- Holds the root of a soft thumb actuator at its working angle on the back of the wrist.
- Datum: cuff middle; x out of the hand's back, y to the little finger, z to the knuckles.
- Actuator root: the centre of its underside is at (36.9, 4, 16). It heads for the thumb, 9° back towards the elbow, and is rolled 37° about its length so that its upper side leans to the elbow. 1 mm of cloth lies beneath it.
- Its sleeve, 21 mm wide, reaches 30 mm forward, where the actuator starts to bend. A tab 12 mm wide reaches 22.5 mm behind.
- Below: hook tape with its top at x = 31 up to z = 12.5, and x = 29.5 from z = 14 to 30. It falls away round the wrist on both sides.
- Sleeve and tab are sewn down to that tape, through this part.
- Up to 77 N along the root; sweat.
- Yearly need: 20.

One face is a plane tilted 37° and the other must match a stepped, rounded wrist. At 20 a year, sintered PA12 makes that shape without a tool. It is built with the seat upward.

The seat is 53 mm long, from 23 mm behind the root to 30 mm ahead, so it carries both tab and sleeve and stops where the bend begins. Under the sleeve it is 16 mm wide, and it narrows to 13 mm under the tab. The low edge stops 7 mm from the centreline, where about 1 mm of thickness is left at mid-length; 1.5 mm further on, the seat would run out into the tape. The high edge is about 12 mm thick at mid-length.

Twenty holes of 1.5 mm, in two rows at 5 mm spacing, let the needle through to the tape. They run straight towards the hand, not square to the seat, so the narrow way they are only 1.5 × cos 37° = 1.2 mm wide, and the needle must be thinner than that.

The part in build123d (millimetres):

```python
"""Thumb wedge. It fills the room between the anchor and the thumb's root. Root sleeve and root tab lie flat on it, and are stitched through it to the anchor, the hook tape on the wrist.
Origin: the centre of the underside of the actuator's root, not the cuff's middle. x runs along the actuator, y towards the low edge, z square out of the seat, which lies at z = -1."""

import math
from functools import cache
from build123d import *

BORE_W, BORE_H, BORE_R, WALL, SKIN = 14, 9, 4, 2, 0.5
OUTSIDE = WALL + SKIN  # how far the skin's surface lies from the bore
HEIGHT = BORE_H + 2 * OUTSIDE
AXIS_Z = HEIGHT / 2
ROOT_CAP = 13
PATCH_T = 0.25
PATCH_PAST = 2
TIP_TAB_LEG = 8  # a loop of glass cloth lies so far under thread and skin, above and below the tip
SKIN_LAPS, THUMB_SKIN_LAPS = (16, 16), (36, 24)  # the skin's middle length is bonded so far over the other two
WASHER_T = 3
CLAMP_T = 1
KNIT, CLOTH, TAPE, LAYER = 0.5, 1, 1.5, 3  # stretch knit, lined cloth, hook tape, faced foam rubber
UNDER = 2 * KNIT  # two layers of knit lie under an actuator
PILE = 0.2  # the hooks between two laps
LOOP_W = 7
FOLD_R = 1.5
POCKET_ROOM, POCKET_GAP = 6, 4  # the dome that the actuator's end bears in; bare length after the last loop
STAY_DROP = 7
TAUT = 2  # the empty actuator is drawn out so far over the straight digit when the glove is put on
GRIP_W, GRIP, GRIP_BACK = 10, 0.4, 1  # the strap behind each end joint is drawn to the digit's own girth, and flattens the flesh so much
GRIP_DROP, THUMB_GRIP_DROP = 0.8, 1.3  # the bone lies so much deeper there than at the joint
SLEEVE_SEAM = 25
SLEEVE_ON = 9
ROOT_TAB_W, ROOT_TAB_FOOT = 12, 18  # the tab behind the actuator's root takes the pull
BARB_SEAT = WASHER_T + 2 * KNIT + CLAMP_T  # the sleeve's end and the root tab are clamped on the port screw
CUFF_W = 28
CUFF_STRAP_W = 25
WEDGE_HIGH, WEDGE_LOW = -9, 7  # the wedge's two edges, from the middle of the thumb's root
STITCH_D, STITCH_PITCH, STITCH_ROWS = 1.5, 5, 7  # two rows of holes for the needle
HAND = Pos(-3, -1.5, 279) * Rot(0, 0, -9) * Rot(-4, -13, 0)
WRIST = (50, 66, 22)  # thickness, width, corner radius under the cuff
BACK = WRIST[0] / 2
PALM_ROWS = [(CUFF_W / 2, -25, -33, 33, 22, 22), (30, -29, -37, 37, 17, 24), (44, -29, -40, 41, 14, 24), (58, -22, -42, 43, 13, 22), (72, -13, -43, 43, 13, 17), (82, -1, -43, 36, 13, 11)]  # z, palm x, y0, y1, radius at the back, at the palm
FINGER_PITCH, ROOT_Z = 22, 55
FINGERS = {"Index": (85, 44, 37), "Middle": (88, 48, 38), "Ring": (86, 45, 33), "Little": (81, 40, 32)}  # knuckle's z, first phalanx, bend there
MIDDLE_PHALANX, END_PHALANX, FINGER_END = 26, 24, 18
MCP_R, MCP_DEPTH, MCP_BALL = 20, 17, 10.8
PIP, DIP = (20, 50, 11, 9.8), (26, 22, 10, 8.8)
FINGER_RANGE = (90, 100, 60)
THUMB_ROOT, THUMB_HEADING = (36.9, 4, 16), -9  # on the back of the cuff; its slope toward the knuckles
THUMB_ROLL = 37  # a wedge rolls the root into the thumb's plane of bending
THUMB_LEAD, THUMB_STRAIGHT, THUMB_END = 30, 52.5, 17
TWIST_R, TWIST_TURN = 22, 65  # the bend-twist zone winds round the wrist
METACARPAL, THUMB_PHALANX, THUMB_TIP = 44, 34, 27
CMC_DEPTH, CMC_RISE, CMC_BALL = 22, 1, 11
CMC_TILT = 60  # of its axis from the hand's length, so that the thumb swings toward the fingers
THUMB_MCP, THUMB_IP = (26, 20, 13, 11.5), (26, 42, 11.2, 10)
THUMB_RANGE, CMC_POSED = (50, 70, 90), 38
THUMB_LOOPS, THUMB_MOUTH, THUMB_POCKET = (81.5, 103.5, 127.5), 69, 149
DIGITS = [*FINGERS, "Thumb"]
PISTON = (BORE_W + 2 * WALL) * (BORE_H + 2 * WALL) - (4 - math.pi) * (BORE_R + WALL) ** 2  # the wall keeps its volume, so the water works on all 203 mm2 inside the winding
PATCH_Z = SKIN - PATCH_T / 2
SPRING = 22  # N: shear modulus times section, for a tube of 28 Shore A in a skin of 10 Shore A
STIFFNESS = 3600  # N mm2: the same rubber, bent about its patch


def straight(length):
    return (length, 0)


def bend(radius, turn):
    return (radius * math.radians(abs(turn)), turn)


def radius_of(length, turn):
    return length / math.radians(turn)


def advance(length, turn):
    if not turn:
        return Pos(length, 0, 0)
    r = radius_of(length, turn)
    return Pos(0, 0, -r) * Rot(0, turn, 0) * Pos(0, 0, r)


def marks(path):
    return [sum(step[0] for step in path[:k]) for k in range(len(path) + 1)]


def span(path, start, end):
    """The steps between two lengths; a path runs straight on past its ends."""
    at = marks(path)
    cuts = [straight(min(end, 0) - start)]
    for (length, turn), a, b in zip(path, at, at[1:]):
        part = min(end, b) - max(start, a)
        cuts.append((part, turn * part / length))
    cuts.append(straight(end - max(start, at[-1])))
    steps = []
    for step in (c for c in cuts if c[0] > 1e-6):
        steps.append(straight(steps.pop()[0] + step[0]) if steps and not step[1] and not steps[-1][1] else step)
    return steps


def station(path, length):
    place = Pos(min(length, 0), 0, 0)
    for step in span(path, 0, length):
        place = place * advance(*step)
    return place


def spot(place, x=0, y=0, z=0):
    return (place * Pos(x, y, z)).position


def between(first, bone, second):
    """The straight between two bends whose joints lie one bone apart."""
    (a, b), (c, d) = (((r - depth) * math.sin(math.radians(turn / 2)), (r - depth) * math.cos(math.radians(turn / 2)) - r) for r, turn, depth, _ in (first, second))
    return straight(math.sqrt(bone**2 - (b - d) ** 2) - a - c)


class Digit:
    """One actuator's path on the hand, the wearer's joints under it, and where along it each piece lies."""

    def __init__(self, name):
        self.name, self.thumb = name, name == "Thumb"
        if self.thumb:
            slope = math.radians(THUMB_HEADING)
            self.place = HAND * Plane(THUMB_ROOT, (0, -math.cos(slope), math.sin(slope)), (1, 0, 0)).location * Rot(-THUMB_ROLL, 0, 0)
            bends = (None, THUMB_MCP, THUMB_IP)
            self.path = [straight(THUMB_LEAD), bend(TWIST_R, TWIST_TURN), straight(THUMB_STRAIGHT), bend(*THUMB_MCP[:2]), between(THUMB_MCP, THUMB_PHALANX, THUMB_IP), bend(*THUMB_IP[:2]), straight(THUMB_END)]
            self.bones, self.balls = (METACARPAL, THUMB_PHALANX, THUMB_TIP), (CMC_BALL, THUMB_MCP[3], THUMB_IP[3])
            self.axes, self.ranges = ("CMC", "MCP", "IP"), THUMB_RANGE
        else:
            knuckle, first, turn = FINGERS[name]
            self.place = HAND * Plane((BACK + LAYER + TAPE + UNDER, (DIGITS.index(name) - 1.5) * FINGER_PITCH, ROOT_Z), (0, 0, 1), (1, 0, 0)).location
            bends = ((MCP_R, turn, MCP_DEPTH, MCP_BALL), PIP, DIP)
            root = knuckle - ROOT_Z - (MCP_R - MCP_DEPTH) * math.sin(math.radians(turn / 2))
            self.path = [straight(root), bend(MCP_R, turn), between(bends[0], first, PIP), bend(*PIP[:2]), between(PIP, MIDDLE_PHALANX, DIP), bend(*DIP[:2]), straight(FINGER_END)]
            self.bones, self.balls = (first, MIDDLE_PHALANX, END_PHALANX), (MCP_BALL, PIP[3], DIP[3])
            self.axes, self.ranges = ("MCP", "PIP", "DIP"), FINGER_RANGE
        at = self.marks = marks(self.path)
        self.end = at[-1]
        self.depths = [b[2] if b else CMC_DEPTH for b in bends]
        self.joints = [(self.at((at[2 * k + 1] + at[2 * k + 2]) / 2) * Pos(0, 0, -depth)).position for k, depth in enumerate(self.depths)]
        self.hinges = [self.at(self.end).y_axis.direction] * 3
        if self.thumb:
            base = self.at(at[3])
            head = (base.inverse() * Pos(self.joints[1])).position
            back = math.sqrt(METACARPAL**2 - CMC_RISE**2 - (CMC_DEPTH + head.Z) ** 2)
            self.joints[0] = (base * Pos(head.X - back, -CMC_RISE, -CMC_DEPTH)).position
            self.hinges[0] = -(HAND * Rot(CMC_TILT, 0, 0)).z_axis.direction
            self.loops, self.seam, self.mouth, self.pocket = THUMB_LOOPS, THUMB_LEAD, THUMB_MOUTH, THUMB_POCKET
        else:
            self.loops = (at[3] - LOOP_W / 2 - 1, at[4] + LOOP_W / 2 + 1)
            self.seam, self.mouth, self.pocket = SLEEVE_SEAM, at[2] + SLEEVE_ON, self.loops[1] + LOOP_W / 2 + POCKET_GAP
        self.patches = [(start - PATCH_PAST, end + PATCH_PAST) for start, end in ((self.seam, at[2]), at[3:5], at[5:7])]
        self.strip = (self.mouth - SLEEVE_ON, at[5] - GRIP_BACK)
        self.grip, self.grip_r = self.strip[1] - GRIP_W / 2, self.balls[2] - GRIP
        self.grip_z = self.depths[2] + (THUMB_GRIP_DROP if self.thumb else GRIP_DROP)
        self.pocket_w, self.pocket_low = 2 * (self.balls[2] + CLOTH), self.grip_z + self.grip_r + 2 * KNIT + PILE / 2
        (before, after), laps = at[3:5], THUMB_SKIN_LAPS if self.thumb else SKIN_LAPS
        self.skins = [(0, before), (before - laps[0], after + laps[1]), (after, self.end)]
        self.laps = [(self.skins[1][0], before), (after, self.skins[1][1])]
        self.zones = [(0, self.loops[0]), (self.loops[0], self.loops[-1]), (self.loops[-1], self.end)]
        ways = [self.joints[1] - self.joints[0], self.joints[2] - self.joints[1], self.at(self.end).x_axis.direction]
        self.links = [Plane(joint, way, way.cross(self.hinges[2])).location for joint, way in zip(self.joints, ways)]
        self.posed = [round(a.get_angle(b)) for a, b in zip([self.place.x_axis.direction, *ways], ways)]
        if self.thumb:
            self.posed[0] = CMC_POSED
        self.shares = [hinge.dot(self.hinges[2]) for hinge in self.hinges]  # of the actuator's bending that falls on each hinge
        self.room = POCKET_ROOM - spot(self.at(self.end).inverse() * self.links[2], self.bones[2]).X  # ahead of the fingertip, as drawn
        self.rest = self.end - self.growth(self.posed, PATCH_Z) - self.room - TAUT
        self.free = self.rest - ROOT_CAP - TIP_TAB_LEG - sum(b - a for a, b in self.patches)  # what can lengthen
        edges = self.edges = [0, ROOT_CAP, *[edge for patch in self.patches for edge in patch], self.end - TIP_TAB_LEG, self.end]  # firm and free lengths in turn
        stretch = 1 + (self.end - self.rest) / self.free
        self.rest_edges = marks([straight((b - a) / (stretch if k % 2 else 1)) for k, (a, b) in enumerate(zip(edges, edges[1:]))])  # the same on the straight, empty tube

    def at(self, length):
        return self.place * station(self.path, length)

    def growth(self, turns, height):
        """How much longer than on the straight digit a line is at this height over the actuator's underside."""
        return sum(share * (depth + height) * math.radians(turn) for share, depth, turn in zip(self.shares, self.depths, turns))

    def ride(self, turns):
        """How far the pocket rides forward before the stays are taut. They are cut to the fist, where they are the stop.
        On a stiff, straight finger it is 26, of the 39 that the finger lies in the pocket."""
        return self.growth(self.ranges, -STAY_DROP) - self.growth(turns, -STAY_DROP)

    def tension(self, turns, ride=0):
        """N in the stretched rubber, whose girth the winding holds."""
        stretch = 1 + (TAUT + self.growth(turns, PATCH_Z) + ride) / self.free
        return SPRING * (stretch - stretch**-3)

    def spring(self, k, turns):
        """N mm in the bent rubber over a joint."""
        (start, end), turn = self.patches[k], max(self.path[2 * k + 1][1] + turns[k] - self.posed[k], 0)
        return STIFFNESS * math.radians(turn) / (end - start)

    def closing(self, k, turns, pressure):
        """N m on a joint. The patch takes back as much of the water's thrust as the rubber pulls, and the stays the rest: none of it is left for the skin."""
        thrust = pressure * PISTON
        stays = thrust - self.tension(turns, self.ride(turns))
        return self.shares[k] * (thrust * (AXIS_Z - PATCH_Z) + stays * (PATCH_Z + STAY_DROP) - self.spring(k, turns)) / 1000

    def opening(self, k, turns):
        """N m on a joint when drained: the tube springs straight, and pulls between its root tab and the pocket on the fingertip."""
        return self.shares[k] * (self.tension(turns) * (self.depths[k] + PATCH_Z) + self.spring(k, turns)) / 1000


DIGIT = {name: Digit(name) for name in DIGITS}


def outline(x0, x1, y0, y1, back, palm, grow=0):
    """A slice of the hand or the arm."""
    with BuildSketch() as section:
        with Locations(((x0 + x1) / 2, (y0 + y1) / 2)):
            Rectangle(x1 - x0 + 2 * grow, y1 - y0 + 2 * grow)
        fillet(section.vertices().group_by(Axis.X)[-1], back + grow)
        fillet(section.vertices().group_by(Axis.X)[0], palm + grow)
    return section.sketch


@cache
def anchor_pad(grow):
    """Over the cuff strap, and down onto the back panel."""
    (top, *wrist), (heel, *palm) = PALM_ROWS[:2]
    rows = [(-CUFF_STRAP_W / 2, wrist, TAPE), (CUFF_STRAP_W / 2, wrist, TAPE), (top, wrist, 0), (heel, palm, 0)]
    with BuildPart() as pad:
        loft([Pos(0, 0, z) * outline(x0, BACK, *rest, LAYER + strap + grow) for z, (x0, *rest), strap in rows], ruled=True)
    return pad.part


home, heel = DIGIT["Thumb"].place.inverse() * HAND, -BARB_SEAT - ROOT_TAB_FOOT
with BuildPart() as wedge:
    with BuildSketch(Plane.XY.offset(-UNDER)) as seat:
        Polygon((heel, -ROOT_TAB_W / 2), (-2 * BARB_SEAT, -ROOT_TAB_W / 2), (0, WEDGE_HIGH), (THUMB_LEAD, WEDGE_HIGH), (THUMB_LEAD, WEDGE_LOW), (heel, WEDGE_LOW), align=None)
        fillet(seat.vertices(), FOLD_R)
        with Locations(((heel + THUMB_LEAD) / 2, 0)):
            with GridLocations(STITCH_PITCH, STITCH_ROWS, int((THUMB_LEAD - heel) / STITCH_PITCH), 2):
                Circle(STITCH_D / 2, mode=Mode.SUBTRACT)
    extrude(amount=BACK, dir=-home.x_axis.direction)
    add(home * anchor_pad(TAPE), mode=Mode.SUBTRACT)

result = wedge.part
```
